This part carries an air piston's thrust to both jaws of a gripper, pushing them apart and pulling them together. Put z 0 at its finger-side end, with its travel of 17.6 mm along z. Each jaw has a sloping T-slot at 36.5° to z, with its pulling face at x 14 for z 0; the slot is 4.56 mm thick and 17.4 wide, behind an opening of 9 between lips 4.5 thick; on the lips' rod side the jaw is open 17.4 wide again. At the closed end only the first 4 mm of z still lies in the jaws. A 16 mm bronze bush guides it from z 25.6 to 36.6 when the jaws are open. The piston sits at z 36.6, with a 9.96 mm square hub, 3 mm long and rounded to 2.2 mm at its corners, and a 6.4 mm hole. The housing's pocket measures 54 x 18 mm. At 8 bar 1.9 kN pulls the jaws together and 2.1 kN parts them, perhaps through one jaw alone. Yearly need: 1,500.

Sliding flanks under load call for a hard skin on a tough core, so I mill it from 16MnCr5 flat bar, case-harden it and grind rod, socket and flanks.

The head is 46 x 17 x 7.5 mm. Each end is a T-shaped wing 4.5 mm thick on a 7.6 mm web, with 0.03 mm of play a side on the working flanks. The worst case is closed, at 8 bar, on one jaw: 1.4 kN on each side of the web, with friction of 0.1, over 5 mm of flank. That bends the wing to 1,417 x 2.45 / (5 x 4.5² / 6) = 206 MPa. Chamfers of 0.5 mm lead the wings into the jaws.

The rod is 15.96 mm, with a 0.5 mm fillet at its root. A 10 mm square socket in its end centres the piston and stops it turning, and leaves room for an O-ring under the hub. An M6 thread below takes the pull.

CAD program (FreeCAD, mm):

```python
"""Wedge hook."""

import math
import FreeCAD as App
import Part
from FreeCAD import Vector

G18 = 9.73  # G1/8 to ISO 228
CORE = {2: 1.6, 2.5: 2.05, 3: 2.5, 4: 3.3, 5: 4.2, 6: 5, 8: 6.8, G18: 8.8}
POINT = 0.3  # a drill's cone, in diameters
LEAD_IN = 0.3
FLOOR_Z = 23
BUSH_L = 11
ROD_D = 15.96
WEDGE_ANGLE = 36.5  # from the rod's axis
WEDGE_L, WEDGE_W, WEDGE_H, WEB_W = 46, 17, 7.5, 7.6
WING_X, WING_T, HOOK_T = 14, 4.5, 4.5  # the pulling flank at the head's top; thicknesses square to it
WEDGE_GAP = 0.2
WING_CHAMFER = 0.5  # leads the wing in, and clears the corners that the grinding wheel leaves in the jaw
WEB_R, ROD_ROOT_R = 0.5, 0.5
WEDGE_Z = 1.4  # the head's top when open; this and POCKET_Z, the bush's near end, are measured from the housing's jaw face
POCKET_Z = 27
ROD_M, ROD_THREAD, ROD_DRILL, ROD_CHAMFER = 6, 13.5, 15.5, 0.5
SLOPE = math.tan(math.radians(WEDGE_ANGLE))
ROD_END = POCKET_Z + BUSH_L - WEDGE_Z
HUB_W = 10
HUB_H = 3
ROD_SOCKET_R = 2  # the socket's flats are ground after hardening; its corners stay as milled, 0.1 clear of the hub's
ROD_GLAND_DEPTH = 1.15  # under the hub, for an O-ring 7 x 1.5
ROD_SOCKET_DEPTH = HUB_H + ROD_GLAND_DEPTH


def near(a, b):
    return abs(a - b) < 1e-4


def polygon(*points, y=0):
    """A face through points (x, z), square to the y axis."""
    corners = [Vector(x, y, z) for x, z in points]
    return Part.Face(Part.makePolygon(corners + corners[:1]))


def flank(offset, z):
    """The point at height z of the wedge on the plane that lies offset outside its pulling flank."""
    return WING_X + offset / math.cos(math.radians(WEDGE_ANGLE)) + z * SLOPE, z


def sloping_band(inner, outer, y):
    """The strip between two planes parallel to the wedge's flanks."""
    return polygon(flank(inner, -1), flank(outer, -1), flank(outer, FLOOR_Z), flank(inner, FLOOR_Z), y=y)


def turned(*profile):
    """A profile of (radius, z) revolved about z."""
    return polygon(*profile).revolve(Vector(0, 0, 0), Vector(0, 0, 1), 360)


def tapped(m, thread, depth, lead_in=LEAD_IN):
    core = CORE[m]
    return turned((0, 0), (m / 2 + lead_in, 0), (m / 2, -lead_in), (m / 2, -thread), (core / 2, -thread),
                  (core / 2, -depth), (0, -depth - POINT * core))


def wedge_wing():
    """One end of the head, seen along y, from its top to its rod side."""
    top = flank(WING_T, 0)
    return [top, (WEDGE_L / 2, (WEDGE_L / 2 - top[0]) / SLOPE), (WEDGE_L / 2, WEDGE_H)]


part = polygon((0, 0), *wedge_wing(), (0, WEDGE_H), y=-WEDGE_W / 2).extrude(Vector(0, WEDGE_W, 0))
# A groove in each side leaves a T-shaped wing
for side in (-1, 1):
    band = sloping_band(-HOOK_T - WEDGE_GAP, 0, side * WEB_W / 2)
    part = part.cut(band.extrude(Vector(0, side * WEDGE_W, 0)))
web_edges = [e for e in part.Edges
             if near(abs(e.CenterOfMass.y), WEB_W / 2) and near(e.CenterOfMass.z, WEDGE_H / 2)]
part = part.makeFillet(WEB_R, web_edges)
wing_edges = [e for e in part.Edges
              if near(abs(e.CenterOfMass.y), WEDGE_W / 2) and e.CenterOfMass.x > WING_X]
part = part.makeChamfer(WING_CHAMFER, wing_edges)
part = part.fuse(part.mirror(Vector(0, 0, 0), Vector(1, 0, 0))).removeSplitter()

# Rod, with the square socket for the piston's hub
rod = Part.makeCylinder(ROD_D / 2, ROD_END - WEDGE_H, Vector(0, 0, WEDGE_H))
part = part.fuse(rod).removeSplitter()
root = [e for e in part.Edges if isinstance(e.Curve, Part.Circle) and near(e.CenterOfMass.z, WEDGE_H)]
part = part.makeFillet(ROD_ROOT_R, root)
part = part.makeChamfer(ROD_CHAMFER, [e for e in part.Edges if near(e.CenterOfMass.z, ROD_END)])

socket_z = ROD_END - ROD_SOCKET_DEPTH
socket = Part.makeBox(HUB_W, HUB_W, ROD_SOCKET_DEPTH, Vector(-HUB_W / 2, -HUB_W / 2, socket_z))
upright = [e for e in socket.Edges if near(e.CenterOfMass.z, socket_z + ROD_SOCKET_DEPTH / 2)]
socket = socket.makeFillet(ROD_SOCKET_R, upright)
socket = socket.makeFillet(WEB_R, [e for e in socket.Edges if near(e.CenterOfMass.z, socket_z)])
part = part.cut(socket)
# The socket's rim; the rod's own edge is far longer
rim = [e for e in part.Edges if near(e.CenterOfMass.z, ROD_END) and e.Length < HUB_W]
part = part.makeChamfer(LEAD_IN, rim)
part = part.cut(tapped(ROD_M, ROD_THREAD, ROD_DRILL).translated(Vector(0, 0, socket_z)))

result = part
Part.show(result)
```
